- Covers the sensor board on the back of a small motor; IP20, indoors.
- Datum: motor's rear face, z = 0, rearward negative; motor axis x = y = 0, y up.
- Seat: a rim 27.1 mm wide, from y = -10.75 to 14.35, 3.3 mm long, its upper corners on a 16.85 mm radius.
- Barbs: one at the top and one at the bottom of the rim, 4 mm wide and 0.8 mm high, catching faces at z = -1.3.
- Board: 1.6 mm thick, behind the rim. Its upper corners reach 18.3 mm from the axis.
- Header: ends at z = -16.6. Its plug, 13.2 mm tall by 5.8 mm, enters from behind at x = -8.7, y = -2.8.
- A moving part passes 18.4 mm above the axis.
- Fitted by hand without tools. 5,000 a year.

Fitting without tools and two barbs already on the motor suggest a snap-on cap. PA6 is tough enough for its short tongues to spring.

- Walls are 1.5 mm, with 0.15 mm of play on the rim. Each barb then catches by 0.65 mm.
- The section is 30.4 by 28.4 mm. Its top lies 16 mm above the axis, clear of the moving part.
- Length is 19.7 mm, so the end wall stands 1.6 mm behind the header.
- The board's upper corners reach past the cap's inner radius of 17 mm. The mouth is notched 5.25 mm deep at all four corners, which lets the board through and leaves four springy tongues.
- One slide enters from below. It cuts a window in the lower tongue, crosses the core and leaves a 0.8 mm pocket in the upper one, so both catches need a single movement.
- The plug's window is 11.3 by 15.4 mm.

The model, in OpenSCAD:

```openscad
// Sensor cap. z = 0 at its mouth, on the motor's rear face; rearward is negative, y is up.

$fn = 192;
eps = 0.01;

CORE_DRAFT = 3;
CAP_SEAT_L = 3.3;
BARB_W = 4;
BARB_H = 0.8;
BARB_L = 1.4;
BARB_AT = 1.3;
CAP_L = 19.7;
CAP_W = 30.4;
CAP_TOP = 16;
CAP_BOTTOM = -12.4;
CAP_ARC_R = 18.5;
CAP_WALL = 1.5;
CAP_DRAFT = 0.5;
CAP_EDGE = 0.8;
TONGUE_W = 15;
SIDE_TONGUE_TOP = 9.8;
WINDOW_X = [-13.2, -1.9];
WINDOW_Y = [-10.5, 4.9];
WINDOW_NICK_W = 6;
WINDOW_NICK_L = 1;
CATCH_W = BARB_W + 1;
CATCH_PLAY = 0.2;
BOARD_T = 1.6;
BOARD_PLAY = 0.35;

// A convex outline drawn down from z = 0 with draft, its far edge rounded.
// "over" carries it on above z = 0, for cutters.
module drafted(depth, angle, edge = 0, over = 0) {
    steps = edge > 0 ? 16 : 1;
    hull() {
        translate([0, 0, -eps])
            linear_extrude(eps + over) children();
        for (i = [0 : steps]) {
            t = angle + (90 - angle) * i / steps;
            inset = (depth - edge) * tan(angle) + edge / cos(angle) - edge * cos(t);
            translate([0, 0, -depth + edge * (1 - sin(t))])
                linear_extrude(eps) offset(delta = -inset) children();
        }
    }
}

// The sensor cap's section: a box whose upper corners follow the motor.
module cap_outline(inset = 0) {
    r = inset > 0 ? 0.4 : 1.2;
    half_w = CAP_W / 2 - inset;
    hull() {
        for (side = [-1, 1])
            translate([side * (half_w - r), CAP_BOTTOM + inset + r]) circle(r);
        intersection() {
            circle(CAP_ARC_R - inset);
            translate([-half_w, 0]) square([2 * half_w, CAP_TOP - inset]);
        }
    }
}

module cap_room() {
    drafted(CAP_L - CAP_WALL, CAP_DRAFT, over = eps) cap_outline(inset = CAP_WALL);
}

// The plug's window in the cap's end, with a nick in its lower rim.
module cap_window() {
    translate([WINDOW_X[0], WINDOW_Y[0], -CAP_L - eps]) {
        cube([WINDOW_X[1] - WINDOW_X[0], WINDOW_Y[1] - WINDOW_Y[0], CAP_WALL + 2 * eps]);
        translate([0, -3, 0])
            cube([WINDOW_NICK_W, 3 + eps, WINDOW_NICK_L + eps]);
    }
}

// The bar that leaves a window in the lower tongue and a pocket in the upper one, for the motor's barbs.
module cap_catches() {
    bar_h = BARB_L + 2 * CATCH_PLAY;
    translate([-CATCH_W / 2, CAP_TOP - CAP_WALL + BARB_H - 2 * CAP_W, CATCH_PLAY - BARB_AT]) {
        translate([0, 0, -bar_h])
            cube([CATCH_W, 2 * CAP_W, bar_h]);
        translate([0, -2 * BARB_H - 1, -CATCH_W])
            cube([CATCH_W, 2 * CAP_W, CATCH_W]);
    }
}

// The corners are cut back for the board, which leaves four springy tongues.
module cap_notches() {
    depth = CAP_SEAT_L + BOARD_T + BOARD_PLAY;
    side_tongue_bottom = CAP_BOTTOM + CAP_WALL + 0.6;
    for (side = [0, 1])
        mirror([side, 0, 0])
            for (y = [SIDE_TONGUE_TOP, side_tongue_bottom - CAP_W])
                drafted(depth, CORE_DRAFT, over = eps)
                    translate([TONGUE_W / 2, y]) square(CAP_W);
}

difference() {
    drafted(CAP_L, CAP_DRAFT, edge = CAP_EDGE) cap_outline();
    cap_room();
    cap_notches();
    cap_window();
    cap_catches();
}
```
